Mud, rain, sun and small stones reach the encoder on the tail of each of a rover's wheel motors, which hangs about 100 mm above the ground and needs a cover. With the encoder's end face and the motor axis as datum, the encoder is 30 mm across and 20 long, the 32 mm motor follows it, and two M3 threads, 7 deep, lie in the end face 10 mm to each side of the axis. A cable plug, 13 mm across and 20 long, screws from above into the encoder's 11 mm square socket at 6.5 from that face, starting 16 above the axis; the leg's upright begins 40 mm from the same face, the cover carries no load beyond knocks, and eight are needed a year.

Eight covers a year do not justify a mould, so I print them. ASA stands sun and rain better than most printed plastics.

The cap is a rounded square, 38 mm wide and 32 long, with a 32.5 mm bore. It covers the encoder and the first 9.5 mm of the motor, whose body centres it with 0.25 of clearance. It ends well short of the leg's upright. The last 10 mm taper outside. The closed end is 2.5 thick, and two M3 screws hold it to the encoder.

A neck rises to 28 above the axis, with a 13.5 mm bore that guides the plug to its socket and shields the joint from stones. A 12 mm wide groove inside lets the encoder's socket slide in as the cap is pushed on. The cap prints standing on its closed end, so only the neck's bore needs support.

Without a drain and sealant, the cap does not keep rain and mud out. The groove has to run out at the open end, where the socket enters, and leaves a slit over the motor, 12 mm wide and 0.5 to 1.7 high; water that follows the cable also gets in past the plug, and can leave only by the 0.25 gap under the motor, which mud soon blocks. So a 4 mm hole drains the cap through its underside, 10 mm from the closed end's outer face, where there is 1.25 mm of room under the encoder. Once the cap is screwed on, the slit is filled with neutral-cure silicone, together with the 0.25 gap beside it round the upper half of the motor. Once the plug is screwed in, a bead of the same silicone closes the gap round it at the neck's mouth; it is cut away to unplug the cable, and renewed afterwards.

The part in CadQuery (millimetres):

```python
"""Tail cap. Dust cap over the encoder; its neck, toward -x, guides the cable's plug.

z is the motor axis, and z = 0 the closed end's outer face, 2.5 outside the encoder's end face; -x is up.
"""

import cadquery as cq

LEAD_IN = 0.5
CLEAR = {3: 3.4, 4: 4.5, 5: 5.5, 6: 6.6, 8: 9.0}
MOTOR_D = 32
CAP_W, CAP_L, CAP_NOSE, CAP_WALL, CAP_NECK, CAP_NECK_H = 38, 22, 10, 2.5, 18, 28
CAP_SCREWS = [(0, -10), (0, 10)]
CAP_DRAIN, CAP_DRAIN_Z = 4, 10
MOTOR_PLUG_D = 13

outline = cq.Sketch().rect(CAP_W, CAP_W).vertices().fillet(11).reset()
rim = cq.Sketch().rect(CAP_W - 2, CAP_W - 2).vertices().fillet(CAP_W / 2 - 1.5).reset()

nose = (
    cq.Workplane("XY", origin=(0, 0, CAP_L))
    .placeSketch(outline, rim.moved(cq.Location(cq.Vector(0, 0, CAP_NOSE))))
    .loft(ruled=True)
)
neck = (
    cq.Workplane("XY")
    .polyline([
        (-CAP_NECK_H, -CAP_NECK / 2),
        (-CAP_W / 2 + 6, -CAP_W / 2 + 2),
        (-CAP_W / 2 + 6, CAP_W / 2 - 2),
        (-CAP_NECK_H, CAP_NECK / 2),
    ])
    .close()
    .extrude(CAP_NECK)
)
cap = (
    cq.Workplane("XY")
    .placeSketch(outline)
    .extrude(CAP_L)
    .union(nose)
    .union(neck)
    .faces("<Z")
    .edges()
    .chamfer(LEAD_IN)
)

inside = cq.Workplane("XY", origin=(0, 0, CAP_WALL))
cap = cap.cut(inside.circle((MOTOR_D + 0.5) / 2).extrude(CAP_L + CAP_NOSE - CAP_WALL))
# way for the encoder's socket; silicone fills it over the motor
cap = cap.cut(
    cq.Workplane("XY", origin=(-MOTOR_D / 2 - 0.5, 0, CAP_WALL))
    .box(4, 12, CAP_L + CAP_NOSE, centered=(False, True, False))
)
cap = cap.cut(
    cq.Workplane("YZ", origin=(-CAP_NECK_H, 0, CAP_NECK / 2))
    .circle((MOTOR_PLUG_D + 0.5) / 2)
    .extrude(CAP_NECK_H)
)
cap = cap.cut(cq.Workplane("XY").pushPoints(CAP_SCREWS).circle(CLEAR[3] / 2).extrude(CAP_WALL))
# drain, through the underside
cap = cap.cut(cq.Workplane("YZ", origin=(0, 0, CAP_DRAIN_Z)).circle(CAP_DRAIN / 2).extrude(CAP_W / 2))

result = cap
```
